This is the front arm of a forearm-worn grabber, 30 a year. It lies 52 mm deep in a base with a round bed for 33.4 mm, and stands 97.5 mm out of it. All positions count from its front end. A tool plug with a 26.9 mm spigot, 21 long, enters there, and an M3 screw holds it at 13 mm. A 26.9 mm sheave block sits inside with its rear face at 86.5 mm. An M3 screw through a collar holds the block at 77 mm, from the side opposite the plug's screw. A 1 mm cord leaves on the plug screw's side at 69.5 mm. That plane leans 25° from upright: the plug screw's side is the upper one, and leans to the left as one looks at the front end. The base's two M3 screws come straight up from below at 102.5 and 144.5 mm. The cord pushes the block rearward with up to 183 N, and the front end carries 0.25 kg. Low mass and cost matter.

The base's bed suits 1 inch schedule 40 pipe, so I saw it from PVC stock: 149.5 mm long, 33.4 mm outside with a 3.4 mm wall. It is light and costs little.

Stock bores run from 25.5 to 26.8 mm, too small for a 26.9 mm spigot. The front 86.5 mm is therefore bored to 27.2, which leaves 3.1 mm of wall and ends where the block does.

The holes are drilled in a jig, because two sets stand 25° apart. The base's screws get 4 mm holes for threaded inserts. Plug and collar screws pass through 3.4 mm holes, and the cord through a 3 mm one. If the collar's screw alone held the block, it would press on the wall with 183 / (3 x 3.1) = 20 MPa, which PVC takes.

The model, in CadQuery:

```python
"""Pipe. Its axis is x, and z points up. x = 0 is the base's front face, 97.5 mm behind the pipe's front end."""

import cadquery as cq

M3_CLEAR = 3.4
INSERT_D = 4
LEAD_IN = 0.4
PIPE_D, PIPE_WALL = 33.4, 3.4
PIPE_FRONT, PIPE_REAR = -97.5, 52
PIPE_R, BORE_R = PIPE_D / 2, PIPE_D / 2 - PIPE_WALL
PIPE_SCREWS = (5, 47)
SEAT_D, SEAT_END = 27.2, -11  # the stock bore is 25.5 to 26.8, so it is bored out for plug and sheave block
CAP_SCREW = 13  # from the end of the pipe
FINGER_LEAN = 25
PIVOT_X = -20.5
TENDON_R = 7.5
TENDON_HOLE = 3


def bore(d, depth, lead=LEAD_IN):
    """The room of a hole that goes down from z = 0, with a lead-in at its mouth."""
    return (
        cq.Workplane("XZ")
        .polyline([(0, 0), (0, -depth), (d / 2, -depth), (d / 2, -lead), (d / 2 + lead, 0)])
        .close()
        .revolve(360, (0, 0, 0), (0, 1, 0))
    )


screw_holes = (
    cq.Workplane("XY", origin=(0, 0, -PIPE_R))
    .pushPoints([(x, 0) for x in PIPE_SCREWS])
    .circle(INSERT_D / 2)
    .extrude(PIPE_WALL + 2)
)

finger_holes = (
    cq.Workplane("XY", origin=(0, 0, PIPE_R))
    .moveTo(PIPE_FRONT + CAP_SCREW, 0)
    .circle(M3_CLEAR / 2)
    .extrude(-(PIPE_WALL + 2))
    .union(
        cq.Workplane("XY", origin=(PIVOT_X - TENDON_R, 0, PIPE_R))
        .circle(TENDON_HOLE / 2)
        .extrude(-(PIPE_WALL + 2))
    )
    .union(
        cq.Workplane("XY", origin=(PIVOT_X, 0, -PIPE_R))
        .circle(M3_CLEAR / 2)
        .extrude(PIPE_WALL + 2)
    )
    .rotate((0, 0, 0), (1, 0, 0), -FINGER_LEAN)
)

seat = (
    bore(SEAT_D, SEAT_END - PIPE_FRONT)
    .rotate((0, 0, 0), (0, 1, 0), -90)
    .translate((PIPE_FRONT, 0, 0))
)

pipe = (
    cq.Workplane("YZ", origin=(PIPE_FRONT, 0, 0))
    .circle(PIPE_R)
    .circle(BORE_R)
    .extrude(PIPE_REAR - PIPE_FRONT)
    .cut(seat)
    .cut(screw_holes)
    .cut(finger_holes)
)

result = pipe
```
